Photocells on a crane's carriage check that a pallet load isn't too tall or hanging over, and four uprights hold them. Heights count from the upright's foot. Horizontal bars, 40 mm square, are welded to its inner side with their centres at 20, 1,340 and 2,282; another joins it at the top from the side. Only the lower two bars are bolted to the carriage, and a cable chain hangs from one of the top bars. The photocells sit on welded pads, 70 high and 26 wide, at 342, 1,232 and 2,212. The upright's centre is 685 from the load's middle, and loads reach 600. Running into a buffer at the aisle's end brakes the carriage at 8 m/s², in line with the light beams. We'll need 240 a year.

An upright carries 20 kg at most, so the welds and the straightness of the beams settle the section. Square tube 40 × 40 × 3 in S235 matches the bars, so they butt up flush. Its rounded corners leave a flat of 28, just enough for a 26 mm pad; a 30 mm tube would not have it.

When a buffer stops the crane, the 942 between the middle bar and the top one bends as a cantilever. With 20 kg at its head for the top bars and the cable chain, that makes 20 × 8 × 0.942 + 3.3 kg/m × 8 × 0.942² / 2 = 162 N m. On a section modulus of 4,700 mm³ that is about 35 MPa, against a yield of 235. The uprights sway along the light beams, so the photocells stay in line.

The tube is sawn to 2,302, level with the top of the highest bar. Its inner face stands 65 clear of the widest load. No holes are drilled, because everything that it carries is welded on.

The part in FreeCAD (millimetres):

```python
"""Gauge post."""

import FreeCAD as App
import Part
from FreeCAD import Vector

SILL_TOP = 540
CROSS = (120, 120, 8)
CROSS_TOP = SILL_TOP + CROSS[1]
GAUGE = (40, 40, 3)
GAUGE_TOP = 2970
TAB_T = 8


def rounded_bar(width, height, radius, length):
    bar = Part.makeBox(width, height, length, Vector(-width / 2, -height / 2, 0))
    corners = [e for e in bar.Edges if abs(e.CenterOfMass.z - length / 2) < 1e-3]
    return bar.makeFillet(radius, corners)


def hollow_section(width, height, wall, length):
    """Cold-formed hollow section, EN 10219."""
    outer = rounded_bar(width, height, 2 * wall, length)
    inner = rounded_bar(width - 2 * wall, height - 2 * wall, wall, length)
    return outer.cut(inner)


piece = hollow_section(*GAUGE, GAUGE_TOP - CROSS_TOP - TAB_T)

result = piece
Part.show(result)
```
